- Ties two neighbouring posts of a welded tube frame at the front of a simulator cockpit, so that they cannot spread sideways.
- The posts are steel tubes, 42.4 mm in diameter, parallel and 500 mm apart between their axes. Both lean 38° from the vertical in planes square to this bar.
- The bar's axis crosses both post axes at right angles. Along the posts, it lies 80 mm below the point where the axes of their two straight lengths would meet. The bend between these has a radius of 70 mm and starts 17 mm above the bar's axis.
- At one end a 35 mm brace also arrives. It is shaped to fit this bar.
- Load: a person who leans or pulls sideways on the frame, 900 N along the bar.
- The frame shakes with the platform, up to 80 Hz.
- Make 20 a year.

The force is small: 900 N over the 239 mm² of a 40 × 2 mm tube is 4 MPa. What decides the size is the joint. A 40 mm tube is nearly as wide as the 42.4 mm posts, so the weld wraps almost half way round them and holds their angle stiffly against shaking.

S235 tube matches the posts and welds to them without trouble. Both ends are notched to the posts' diameter plus 0.1 mm of root gap all round. The bar's upper edge reaches 20 − 17 = 3 mm into the posts' bend, but there the post has curved away by less than 0.1 mm, so a straight notch still fits. The notches are square to the bar and lie in line with each other, so the tube must not be turned between the two cuts.

Between the bottoms of the notches the bar measures 500 − 42.6 = 457.4 mm, and over the tips about 485 mm. It has no holes, and it fits either way round.

CAD program (CadQuery, mm):

```python
"""Crossbar."""

import cadquery as cq

WELD_GAP = 0.1  # root gap at notched tube ends

FOOT_T = 6
POST_X = 500
POST_D = 42.4
KNEE = (-813, 257)
POST_FOOT_Y = -620
CROSSBAR_D = 40
wall = 2

SHIN = cq.Vector(POST_FOOT_Y - KNEE[0], FOOT_T - KNEE[1], 0).normalized()


def notch(z):
    """The room for a post that crosses the tube's axis at height z."""
    across = cq.Vector(-SHIN.y, SHIN.x, 0)
    return (
        cq.Workplane(cq.Plane(origin=(0, 0, z), xDir=across, normal=SHIN))
        .circle(POST_D / 2 + WELD_GAP)
        .extrude(150, both=True)
    )


result = (
    cq.Workplane("XY")
    .circle(CROSSBAR_D / 2)
    .circle(CROSSBAR_D / 2 - wall)
    .extrude(POST_X)
    .cut(notch(0))
    .cut(notch(POST_X))
)
```
